A portable heater is carried by a handle round its rear, split at mid-height; this is the upper half, 4,000 a year, and with the lower half it bears 194 N in a gloved hand of 100 x 35 mm. In millimetres from the housing's axis, y to the rear, and up from the split: the housing's rear wall is at y = 191, its upper shell begins at 17.5, and its 8.5 thick bosses at (±200, 62) and (±149, 144) take the pull; the lower half has sockets 6.35 wide and 1.2 deep at (0, 248.7), (±128, 189) and (±178, 109), all but the first 1 longer toward it. Through each socket a 2.9 tapping screw comes up to 9.5. Side panels end at y = 38, where the 1 thick edges of two swarf guards enter at (±214, 40), warm air leaves round both corners, and a 3 thick probe lead wraps the outside, its probe parked on a steel plate 26 x 30 x 0.9 at (-195, 113).

The hand sets the grip. The opening is 212 mm wide, and over the middle 100 mm the grip stays at least 42 mm behind the housing's rear wall. Its inner edge is rounded by 13 mm, because 194 N on a sharp edge would hurt.

I mould it in PA6-GF30 with 3 mm walls and five ribs across the hollow grip; its strength is to be tested. The outer groove for the lead is open toward the split, so the core forms it. Only the eight vents on each corner need a slide.

The slots for the housing's bosses are 9.2 mm wide along the pull and 10.6 mm across it. The pull is taken with little play, while housing and handle may shrink differently over their 400 mm width. Five round spigots enter the lower half's sockets, and the middle one locates.

The steel plate's end stands in a slot in the groove's flange, so closing the halves traps it. Grooves in the wing ends overlap the guards' edges and leave swarf no straight gap.

The model, in build123d:

```python
"""Upper handle."""

import math
from functools import cache
from build123d import *

SEAM_Z = 57
WALL = 3
DRAFT, RIB_DRAFT = 1, 0.6
SHUT_OFF = 3  # draft where a mould's steel shuts on steel
FLANK_R = 390
FLANK_CENTRE = (161, 106)  # of the left flank
CORNER_R = 226
BAND_H, BAND_EDGE = 17.5, 1.5  # grey band of side panels and handle
PLAY = 0.15
SEAM_GAP = 0.5
RIB_TIP = 1.5
ROOT_R = 0.75
PANEL_FROM = 10
PANEL_T = 2.5
PANEL_RIM = 1
GUARD_RIB_ANGLES = (14, 21)
GUARD_T = 1
GUARD_BEHIND = 13.5
VENT_W, VENT_L, VENT_ROW = 3, 12.4, 7.3
HANDLE_SIDE = (209, 100)
NOTCHES = {-1: [(192, 141.5), (184.5, 141.5), (163.5, 166), (167.5, 181.5)], 1: [(178, 166.5), (171, 166), (145, 191), (149, 202.5)]}
NOTCH_RS = (2, 3, 10, 2)
HANDLE_Y = 264
HANDLE_INNER_R = 194  # inside the shells
HANDLE_DROP = 2.2  # of its top, from the shells to the grip
OPENING_X, OPENING_Y, OPENING_R, OPENING_CORNER = 106, 240, 190, 30
GRIP_ROUND = 13
WING_VENT_COUNT, WING_VENT_Y, WING_VENT_PITCH = 8, 42, 4.3
WING_VENT_R = 223  # they pierce only the outer wall
WING_MOUTH = 6  # the wings' ends are open only this far behind the flank, outside the vent guards
GUARD_GROOVE = 1.6  # in the wings' ends, for the guards' rear edges
GRIP_RIB_ANGLES = (-24, -12, 0, 12, 24)  # about the groove's centre
GROOVE_Y, GROOVE_R, GROOVE_ANGLE = 258, 189, 58  # the floor of the lead's groove: an arc that runs out straight
GROOVE_H, GROOVE_ROOT = 13.5, 1.5
HANDLE_SCREWS = [(0, 248.7), *[(s * x, y) for x, y in ((128, 189), (178, 109)) for s in (-1, 1)]]
SPIGOT_H = 1.2
HANDLE_BOSS_DS, WING_SLOTS = (6.2, 9.2), (9.2, 14.3)  # of the upper and the lower half
WING_FLOAT = 1.4  # by which the slots are longer than wide
PARK_RUN = 66  # along the groove's straight floor
PARK_PLATE = (26, 30, 0.91)  # steel, for the probe's magnets
WING_SCREWS = [(s * x, y) for x, y in ((200, 62), (149, 144)) for s in (-1, 1)]  # through the handle
SMALL_PILOT_D = 2.35  # for the 2.9 tapping screws of boards and handle
HANGING = (Align.CENTER, Align.CENTER, Align.MAX)


def sin(angle):
    return math.sin(math.radians(angle))


def cos(angle):
    return math.cos(math.radians(angle))


def tan(angle):
    return math.tan(math.radians(angle))


def either_side(radius, angles):
    """Points about the housing's axis, at each angle to the left and the right of its front."""
    return [(s * radius * sin(a), -radius * cos(a)) for a in angles for s in (-1, 1)]


def flank(angle, side=-1):
    """The tangent plane of the left (-1) or right flank at the seam: y up, z outward."""
    x, y = FLANK_CENTRE[0] - FLANK_R * cos(angle), FLANK_CENTRE[1] - FLANK_R * sin(angle)
    return Plane((-side * x, y, SEAM_Z), (sin(angle), side * cos(angle), 0), (side * cos(angle), -sin(angle), 0))


GUARDS = [flank(sum(GUARD_RIB_ANGLES) / 2, s).offset(-GUARD_BEHIND) for s in (-1, 1)]
WING_END = flank(PANEL_FROM - math.degrees(2 * PLAY / FLANK_R))  # where the handle meets the left panel
GUARD_END = Axis(GUARDS[0].offset(GUARD_T / 2).origin, GUARDS[0].x_dir).intersect(Plane(WING_END.origin, z_dir=WING_END.x_dir)) - Vector(0, 0, SEAM_Z)
GROOVE_AXIS = Axis((0, GROOVE_Y - GROOVE_R, 0), (0, 0, 1))
GROOVE_END = Location(GROOVE_AXIS.position, (0, 0, GROOVE_ANGLE)) * Location((0, GROOVE_R, 0), (0, 180, 0))  # x along the straight floor, y outward
PARK = GROOVE_END * Location((PARK_RUN, 0, 0))


def pins(points, d, start, end, draft=RIB_DRAFT):
    """Drafted round bosses or core pins, d across at the height start, narrowing toward end (widening, with a negative draft)."""
    way, length = math.copysign(1, end - start), abs(end - start)
    return [Solid.make_cone(d / 2, d / 2 - length * tan(draft), length, Plane((x, y, start), z_dir=(0, 0, way))) for x, y in points]


@cache
def handle_plan():
    start = WING_END.origin + WING_END.z_dir * PANEL_RIM
    inner_y = start.Y + (CORNER_R - HANDLE_INNER_R) * tan(PANEL_FROM)
    inner_x = math.sqrt(HANDLE_INNER_R**2 - inner_y**2)
    corner_y = OPENING_Y - OPENING_R + math.sqrt(OPENING_R**2 - OPENING_X**2)
    root_y = math.sqrt(HANDLE_INNER_R**2 - OPENING_X**2)
    with BuildSketch() as plan:
        with BuildLine():
            Line((start.X, start.Y), (-inner_x, inner_y))
            RadiusArc((-inner_x, inner_y), (-OPENING_X, root_y), HANDLE_INNER_R)
            Line((-OPENING_X, root_y), (-OPENING_X, corner_y))
            mirror(about=Plane.YZ)
            notches = [Polyline([(s * x, y) for x, y in corners]) for s, corners in NOTCHES.items()]
            for s, notch in zip(NOTCHES, notches):
                ThreePointArc((-s * start.X, start.Y), (s * HANDLE_SIDE[0], HANDLE_SIDE[1]), notch @ 0)
            ThreePointArc(notches[0] @ 1, (0, HANDLE_Y), notches[1] @ 1)
            ThreePointArc((-OPENING_X, corner_y), (0, OPENING_Y), (OPENING_X, corner_y))
        make_face()
        for s, corners in NOTCHES.items():
            for (x, y), r in [((OPENING_X, corner_y), OPENING_CORNER), *zip(corners, NOTCH_RS)]:
                fillet(plan.vertices().sort_by_distance((s * x, y))[0], r)
    return plan.sketch


@cache
def handle_groove(inset=0):
    """The groove for the probe's lead, made deeper by inset and higher by three times as much."""
    with BuildSketch(Plane.YZ) as profile:
        floor, top = GROOVE_Y - inset, GROOVE_H + 3 * inset
        Polygon((floor, -1), (floor + 40, -1), (floor + 40, top), (floor + (-1 if inset else 1) * top * tan(DRAFT), top), align=None)
        if not inset:
            fillet(profile.vertices().sort_by_distance((floor, top))[0], GROOVE_ROOT)
    with BuildPart() as groove:
        revolve(profile.sketch.face().rotate(GROOVE_AXIS, -GROOVE_ANGLE), GROOVE_AXIS, 2 * GROOVE_ANGLE)
        for s in (-1, 1):
            extrude(profile.sketch.face().rotate(GROOVE_AXIS, s * GROOVE_ANGLE), 150, (-s * cos(GROOVE_ANGLE), -sin(GROOVE_ANGLE), 0))
    return groove.part


@cache
def handle_form(inset=0):
    """The solid of a handle half, made smaller by inset."""
    top = BAND_H - PLAY - inset
    with BuildPart() as form:
        with BuildSketch():
            add(handle_plan())
            if inset:
                offset(amount=-inset)
        extrude(amount=BAND_H + 1)
        draft(form.faces().filter_by(Plane.XY, reverse=True), Plane.XY, DRAFT)
        with BuildSketch(Plane.XZ):
            with BuildLine():
                crown = TangentArc((CORNER_R - WALL, top), (HANDLE_Y + 1, top - HANDLE_DROP), tangent=(1, 0))
                Polyline(crown @ 1, (HANDLE_Y + 1, -1), (0, -1), (0, top), crown @ 0)
            make_face()
        revolve(axis=Axis.Z, mode=Mode.INTERSECT)
        centre = Vector(0, OPENING_Y - OPENING_R)
        round_opening = lambda p: p.Z > top - HANDLE_DROP and abs(p.X) < OPENING_X + inset + 1 and math.hypot(p.X, p.Y - centre.Y) < OPENING_R + inset + 1
        fillet([e for e in form.edges() if all(round_opening(e @ t) for t in (0, 0.5, 1))], GRIP_ROUND - inset)
        add(handle_groove(inset), mode=Mode.SUBTRACT)
        if not inset:  # the round runs from the grip through both notches
            fillet(form.edges().sort_by_distance((0, HANDLE_Y, BAND_H))[0], BAND_EDGE)
    return form.part


@cache
def handle_hollow():
    """The room in a handle half. The wall at each wing's end carries the vent guard on; the air reaches the wing's vents by a mouth outside the guard."""
    with BuildPart() as hollow:
        add(handle_form(WALL))
        fillet([hollow.edges().sort_by_distance((x, y, BAND_H))[0] for x, y in [(0, GROOVE_Y), *either_side(HANDLE_INNER_R, [120])]], ROOT_R)
        with BuildPart():
            with BuildSketch():
                with Locations(Location(WING_END.offset(-PANEL_T).origin - Vector(0, 0, SEAM_Z), PANEL_FROM)):
                    Rectangle(WING_MOUTH - PANEL_T, 3 * WALL, align=(Align.MIN, Align.CENTER))
            extrude(amount=BAND_H - PLAY - WALL, taper=SHUT_OFF)
            mirror(about=Plane.YZ)
    return hollow.part


def guard_grooves(grow=0):
    """The handle slides down over the vent guards' edges, so that no straight way is left between them."""
    with BuildPart() as grooves:
        with BuildSketch():
            with Locations(Location(GUARD_END, PANEL_FROM)):
                Rectangle(GUARD_T + WING_FLOAT + 2 * (2 * PLAY + grow), 2 * (GUARD_GROOVE + grow))
        extrude(amount=BAND_H, taper=-DRAFT)
        mirror(about=Plane.YZ)
    return grooves.part


def handle_half(slot_w, bosses):
    """A hollow half with vents, slots for the housing's posts, screw bosses and the seat of the parking plate."""
    with BuildPart() as half:
        add(handle_form())
        add(handle_hollow(), mode=Mode.SUBTRACT)
        with BuildPart(mode=Mode.SUBTRACT):  # the panels' rows of vents run on round the corners
            with BuildSketch(Plane.YZ.offset(CORNER_R)):
                with Locations(*[(WING_VENT_Y + k * WING_VENT_PITCH, VENT_ROW) for k in range(WING_VENT_COUNT)]):
                    SlotOverall(VENT_L, VENT_W, rotation=90)
            extrude(amount=-5 * WALL, taper=RIB_DRAFT)
            mirror(about=Plane.YZ)
            Cylinder(WING_VENT_R, 2 * BAND_H, mode=Mode.SUBTRACT)
        add(guard_grooves(), mode=Mode.SUBTRACT)
        with BuildPart():
            add(bosses)
            with BuildSketch(Plane.XY.offset(SEAM_GAP)):  # ribs across the grip
                with Locations(*[Location(GROOVE_AXIS.position, angle) * Location((0, GROOVE_R)) for angle in GRIP_RIB_ANGLES]):
                    Rectangle(RIB_TIP, 3 * GRIP_ROUND, align=(Align.CENTER, Align.MAX))
            extrude(amount=BAND_H, taper=-RIB_DRAFT)
            with BuildPart(mode=Mode.INTERSECT):
                add(handle_form(WALL / 2))
                Box(2 * HANDLE_Y, 2 * HANDLE_Y, WALL, align=HANGING)
        with BuildSketch(Plane.XY.offset(BAND_H)):
            with Locations(*WING_SCREWS):
                SlotOverall(slot_w + WING_FLOAT, slot_w)
        extrude(amount=-WALL - 1, mode=Mode.SUBTRACT)
        with BuildSketch(Plane(PARK).offset(-PARK_PLATE[1] / 2 - PLAY)):
            Rectangle(PARK_PLATE[0] + 3 * PLAY, PARK_PLATE[2] + PLAY, align=(Align.CENTER, Align.MIN))
        extrude(amount=BAND_H, taper=-RIB_DRAFT, mode=Mode.SUBTRACT)
    return half.part


@cache
def make_upper_handle():
    with BuildPart() as handle:
        add(handle_half(WING_SLOTS[0], pins(HANDLE_SCREWS, HANDLE_BOSS_DS[0], -SPIGOT_H, BAND_H, -DRAFT)))
        add(pins(HANDLE_SCREWS, SMALL_PILOT_D, -SPIGOT_H, BAND_H - HANDLE_DROP - WALL), mode=Mode.SUBTRACT)
    return handle.part


result = make_upper_handle()
```
